Under the drive plate of a steered wheel unit, a pinion meshes with a large gear in the open. A fitter's fingers, or floor litter, must not get into the nip.

Datum: the steering axis and the plate's underside; y points to the pinion.
- Gear: tip radius 92, from 18 to 34 below the plate.
- Pinion: axis at y = 108, tip radius 20, from 17 to 35 below.
- Under the gear a bracket turns with it and sweeps a radius of 84.5.
- The tyre's top is 56 below the plate.
- M4 threads in the plate at x = ±15, y = 138.
- The guard goes on last, sideways, with both gears in place.
- No load but a hand's push. Indoors, some grease.
- 300 a year.

The shape is a cup round the pinion, open toward the gear, with a curved lip, two walls over the gear and a screw flange. At 300 a year that is cheap to print and dear to tool, so it is sintered from PA12, which stands grease and a knock.

The wall is 3 mm thick and stands 3 mm off the pinion's teeth. It runs on toward the gear on both sides and, level with it, ends 3 mm short of the gear's tips. The 2 mm floor lies 1 mm under the pinion and reaches 5 mm in under the gear's teeth, which shuts the nip from below. It must not reach further: its edge is at radius 87, and the bracket sweeps 84.5.

Since the cup is open on the gear's side, it slides on with the gears in mesh. A 3 mm flange on the far side takes the two M4 screws, clear of the cup's wall.

Walls that ended at the gear's tips all the way up would leave the nip open from above: there are 18 mm between the gear and the plate, and a finger fits in there over the gear's rim. So both walls run on over the gear, from 16 mm below the plate up to the plate, and in to radius 62, which is 2 mm short of the slewing ring. They clear the gear by 2 mm. The 5 mm between the ring and the gear are too low for a finger to reach the pinion's teeth, 28 mm further out. The flange runs on along the walls' tops, 10 mm wide outward, and stiffens them. They pass the pinion's 28 mm boss on either side, so the guard still slides on.

The part in build123d (millimetres):

```python
"""Pinion guard."""

from functools import cache
from build123d import *

MODULE = 2
GEAR_TEETH = 90
PINION_TEETH = 18
GEAR_Z = 172
GEAR_T = 16
GEAR_BOSS_H = 5
PINION_Y = MODULE * (GEAR_TEETH + PINION_TEETH) / 2
PINION_T = 18
PINION_Z = GEAR_Z - (PINION_T - GEAR_T) / 2
GUARD_GAP, GUARD_WALL, GUARD_FLOOR, GUARD_LAP, GUARD_SCREWS = 3, 3, 2, 5, [(x, PINION_Y + 30) for x in (-15, 15)]
GUARD_PLAY, GUARD_RIM = 2, 10  # the walls' gap to the gear's top and to the slewing ring; the flange's width beside the walls
RING_D, RING_T = 120, 15
RING_Z, RING_SEAT = GEAR_Z + GEAR_T + GEAR_BOSS_H, 2
DRIVE_PLATE_Z = RING_Z + RING_T - RING_SEAT
CLEAR = {3: 3.4, 4: 4.5, 5: 5.5, 6: 6.6, 8: 9, 10: 11}
UP = (Align.CENTER, Align.CENTER, Align.MIN)
CUT = Mode.SUBTRACT


def round_bar(d, z0, z1, mode=Mode.ADD, at=Location()):
    with Locations(at * Pos(0, 0, z0)):
        Cylinder(d / 2, z1 - z0, align=UP, mode=mode)


@cache
def make_pinion_guard():
    """Shuts the nip of the steering gears from below, from both sides and over the gear; about the steering axis, with z = 0 at the ground under the wheel and the plate's underside at z = 206."""
    inside, tips, floor = MODULE * (PINION_TEETH + 2) / 2 + GUARD_GAP, MODULE * (GEAR_TEETH + 2) / 2, PINION_Z - 1
    over, far = GEAR_Z + GEAR_T + GUARD_PLAY, GUARD_SCREWS[0][1] + 6
    with BuildPart() as guard:
        with BuildSketch(Plane.XY.offset(DRIVE_PLATE_Z)):
            with Locations((0, far / 2)):
                RectangleRounded(2 * (inside + GUARD_WALL + GUARD_RIM), far, 4)
            with Locations(GUARD_SCREWS):
                Circle(CLEAR[4] / 2, mode=CUT)
        extrude(amount=-GUARD_WALL)
        for r, z, mode in ((inside + GUARD_WALL, floor - GUARD_FLOOR, Mode.ADD), (inside, floor, CUT)):
            with BuildSketch(Plane.XY.offset(z)):
                SlotCenterToCenter(2 * PINION_Y, 2 * r, rotation=90)
                Rectangle(4 * r, 4 * PINION_Y, align=(Align.CENTER, Align.MAX), mode=CUT)
            extrude(amount=DRIVE_PLATE_Z - z, mode=mode)
        round_bar(2 * (tips + GUARD_GAP), floor, over, CUT)
        round_bar(2 * (tips - GUARD_LAP), 0, floor, CUT)
        round_bar(RING_D + 2 * GUARD_PLAY, 0, DRIVE_PLATE_Z, CUT)  # over the gear, the walls run on to the slewing ring
    return guard.part


result = make_pinion_guard()
```
